Seventeen of these, 36.2 mm apart, form the surface of an oven rack on which sheet pans slide. Each one lies across four 8 mm steel rods, whose centres are at 0, 196, 392 and 588 mm from the rack's front, and is joined to all of them; no end may stick out beyond the outer rods. A pan with its load weighs 150 N and is at least 457 mm wide, and the oven reaches 260 °C. With two racks in each of 2,000 ranges, the yearly need is 68,000.

A pan 457 mm wide lies on at least twelve wires, so each carries 12.5 N. If all of that falls in the middle of one 196 mm span, the bending moment is 12.5 × 196 ÷ 4 = 612 N·mm.

A 4 mm round wire has a section modulus of 6.28 mm³ and sees 98 MPa. A 3 mm wire would see 231 MPa, practically the yield point of S235, so 4 mm it is.

The length is 594 mm. Each end passes the centre of its outer rod by 3 mm, which gives the weld a full crossing and still stops 1 mm inside the rod's edge, so no end sticks out. The ends do lie on top of the outer rods, though, where a hand grips the rack and a cloth wipes it, and a sheared end is sharp: its edges must come off.

At 68,000 a year the piece should need one operation only: straight mild-steel wire, cut to length. Resistance welding joins it where it crosses the rods, a grinding belt takes the sharp edges off the seventeen ends at the front and at the rear, and the finished rack is nickel plated as a whole.

The part in CadQuery (millimetres):

```python
"""Rack wire, along y. The origin is its middle, 294 mm behind the centre of the rack's front rod."""

import cadquery as cq

RACK_D = 588
RACK_WIRE = 4

d = RACK_WIRE
length = RACK_D + 6

result = cq.Workplane("XZ").circle(d / 2).extrude(length / 2, both=True)
```
